- **What it does:** joins the ribs of a sliding guard hood and carries its rollers. One bar runs along the hood's low front edge, one along its high rear edge; both should be the same piece.
- **Datum:** x = 0 at the hood's end, z = 0 at the underside of the running channel.
- **Hood:** 1,578 long, about 130 kg in all, two thirds of it on the front edge, pushed 1,000 by hand.
- **Rollers:** 35 in diameter, studs M16 x 1.5 with 12.7 of thread, at x = 80 and 1,550, z = 21.5, where they meet the track's stops. There is 1.5 of play over them.
- **Ribs:** three square tubes of 25.4, centred at x = 27.7, 789 and 1,550.3. At the front edge they end at z = 47; at the rear they lie between z = 31.3 and 56.7, under the skin.
- **Need:** 40 a year, in oil mist.

Rollers sit low and ribs sit high, so the bar has to span both. A 50.8 x 12.7 mm flat, from z = 5.9 to 56.7, surrounds the studs at 21.5 and reaches the ribs at either edge of the hood. One piece therefore serves both places.

The end ribs stand close to the rollers, so only the middle rib bends the bar. The front bar carries two thirds of the hood, 850 N, and about 425 N of that in the middle. The moment is 425 x 1,470/4 = 156 N m, which gives 29 N/mm². The sag is about 1 mm, less than the play over the rollers.

The thickness equals the studs' thread length, so the two M16 x 1.5 holes go right through and no nuts are needed. S235 flat bar welds readily to the ribs. At the rear edge the rib at x = 1,550.3 lies only 1.8 mm above a stud's hole, so its underside is left unwelded, or the seam would run into the thread. The bar is sawn to 1,578 mm, drilled, tapped, and painted with the hood.

The model, in OpenSCAD:

```openscad
// Ram hood bar.

$fn = 96;

SHEET = 2.28;
TUBE = 50.8;
BAY_X = -1260;
HOOD_TOP = 2366;
HOOD_SPLIT = 290;
RAM_HOOD = [BAY_X - 30, HOOD_SPLIT - 2];
TRACK_WALL = 4;
FAR_TRACK_Z = 2307;

RIB_TOP = HOOD_TOP - SHEET;
ROLLER_BAR = 12.7;
HOOD_ROLLER = 35;
ROLLER_INSET = 80;
ROLLER_STUD = [16, 1.5];
ROLLER_RISE = TRACK_WALL + HOOD_ROLLER / 2;
STOP_BLOCK = [25, 15.875, 25.4];
ROLLER_STOP = (HOOD_ROLLER + STOP_BLOCK[0]) / 2;  // from a roller to the middle of the block that stops it; this hood and the next one shut against the same block, centred on HOOD_SPLIT
HOOD_ROLLERS = [RAM_HOOD[0] + ROLLER_INSET, HOOD_SPLIT - ROLLER_STOP];
span = RAM_HOOD;

length = span[1] - span[0];
eps = 0.1;

module bar() {
    difference() {
        translate([0, 0, RIB_TOP - FAR_TRACK_Z - TUBE])
            cube([length, ROLLER_BAR, TUBE]);

        for (x = HOOD_ROLLERS)
            translate([x - span[0], -eps, ROLLER_RISE])
                rotate([-90, 0, 0])
                    cylinder(d = ROLLER_STUD[0], h = ROLLER_BAR + 2 * eps);
    }
}

bar();
```
